The raised deck of a mobile display holds electronics and speakers, and people sit on it. This is its outer wall. x is forward from 386 mm ahead of the rear face, y left from the centre, z up from the underside of the deck's floor.

- Floor: 1.5 mm steel, 783 × 557, with R83.5 corners and a front of R998.5. It fits inside the wall.
- The deck's top lies inside too, with its surface at z = 104. A 1.5 mm ledge under its rim hangs on this wall.
- A column's rear sheet, from y = -18 to 57, comes down to z = 99 in the plane of the wall.
- Two speakers with 62 mm cones face left at x = 179 and -207, z = 53. Fingers must stay out.
- Load: 800 N on the rim.
- 300 a year.

The floor's outline gives the plan, 786 × 560 mm outside. I make the wall from one 1.5 mm DC01 blank, rolled shut and welded, then powder coated with the deck. A seated person's 800 N, spread over only 100 mm of wall, makes about 5 MPa.

It is 104 mm high, so its edge is level with the deck's top and protects the rim of the lid.

The single butt seam is at the rear, at y = 45, directly below the column. That keeps it off the curves and away from the grilles. A 5.5 mm deep notch above it lets the column's sheet in, with 0.5 mm all round.

Each speaker gets 127 holes of 3 mm in six rings at a 5 mm pitch, a field 63 mm across. This covers the cone with about 30 % open area, and a finger can't enter. The laser cuts both grilles with the blank.

CAD program (build123d, mm):

```python
"""Deck skirt."""

import math
from functools import cache
from build123d import *

SHEET = 1.5
PLATE = 3
SEAM = 0.3  # root gap of a butt weld
SHUT_LINE = 0.5  # gap round the column's sheet
REAR, FRONT, HALF = -386, 398, 277
CORNER_R, BOW_R = 85, 1000
BOW_FLAT = 3  # straight between two rolled radii
TOP_Z = 290
NECK_Z = TOP_Z + PLATE
DECK_HALF, DECK_FRONT, DECK_TOP = 280, 400, 422
DECK_UNDER = DECK_TOP - PLATE
RAIL_H = 25
DECK_FLOOR_Z = NECK_Z + RAIL_H
SPEAKERS, SPEAKER_Z = (179, -207), 371
GRILLE_HOLE, GRILLE_PITCH, GRILLE_RINGS = 3, 5, 6
COLUMN_RIGHT = -18
COLUMN_LEFT = 59
COLUMN_Z = DECK_UNDER - 2
SHELL_END = COLUMN_LEFT - 2
COLUMN_SCREW_Y = 45
UP = (0, 0, 1)
CUT = Mode.SUBTRACT


def block(x0, x1, y0, y1, z0, z1, mode=Mode.ADD):
    with Locations(((x0 + x1) / 2, (y0 + y1) / 2, (z0 + z1) / 2)):
        Box(abs(x1 - x0), abs(y1 - y0), abs(z1 - z0), mode=mode)


def circles(d, at, mode=CUT):
    with Locations(*at):
        Circle(d / 2, mode=mode)


def pierce(plane, d, at, depth):
    """Holes from a plane, along its normal."""
    with BuildSketch(plane) as holes:
        circles(d, at, Mode.ADD)
    extrude(holes.sketch, amount=depth, mode=CUT)


@cache
def plan(inset=0, half=HALF, front=FRONT):
    """An outline seen from above: straight rear and sides, round corners, a bowed front."""
    reach, r = BOW_R - CORNER_R, CORNER_R - inset
    bow = math.asin((half - CORNER_R) / math.hypot(reach, BOW_FLAT)) - math.atan2(BOW_FLAT, reach)
    out, onward = Vector(math.cos(bow), math.sin(bow)), Vector(-math.sin(bow), math.cos(bow))
    bow_end = Vector(front - BOW_R, 0) + out * (BOW_R - inset)
    corner = bow_end + onward * BOW_FLAT - out * r
    left = [bow_end, bow_end + onward * BOW_FLAT, Vector(corner.X, half - inset), Vector(REAR + CORNER_R, half - inset), Vector(REAR + inset, half - CORNER_R)]
    right = [Vector(p.X, -p.Y) for p in left]
    with BuildSketch(mode=Mode.PRIVATE) as outline:
        with BuildLine():
            ThreePointArc(right[0], (front - inset, 0), left[0])
            for p, way in ((left, -1), (right, 1)):
                Line(p[0], p[1])
                RadiusArc(p[1], p[2], way * r)
                Line(p[2], p[3])
                RadiusArc(p[3], p[4], way * r)
            Line(left[4], right[4])
        make_face()
    return outline.sketch


def deck_plan(inset=0):
    return plan(inset, DECK_HALF, DECK_FRONT)


def hoop(outline, inset, t, z0, z1):
    """A wall that follows a plan."""
    with BuildSketch(Plane.XY.offset(z0)) as wall:
        add(outline(inset))
        add(outline(inset + t), mode=CUT)
    extrude(wall.sketch, amount=z1 - z0, dir=UP)


def shifted(points, x, y):
    return [(x + u, y + v) for u, v in points]


def polar(r, count, start=30):
    return [(r * math.cos(a), r * math.sin(a)) for a in (math.radians(start + 360 * k / count) for k in range(count))]


@cache
def make_deck_skirt():
    grille = [(0, 0), *(p for ring in range(1, GRILLE_RINGS + 1) for p in polar(ring * GRILLE_PITCH, 6 * ring, 0))]
    with BuildPart() as skirt:
        hoop(deck_plan, 0, SHEET, 0, DECK_TOP - DECK_FLOOR_Z)
        block(REAR - 1, REAR + 5, COLUMN_SCREW_Y, COLUMN_SCREW_Y + SEAM, 0, DECK_TOP, CUT)
        block(REAR - 1, REAR + 5, COLUMN_RIGHT - SHUT_LINE, SHELL_END + SHUT_LINE, COLUMN_Z - SHUT_LINE - DECK_FLOOR_Z, DECK_TOP, CUT)  # the column's foot
        pierce(Plane.XZ.offset(-DECK_HALF), GRILLE_HOLE, [p for x in SPEAKERS for p in shifted(grille, x, SPEAKER_Z - DECK_FLOOR_Z)], SHEET)
    return skirt.part


result = make_deck_skirt()
```
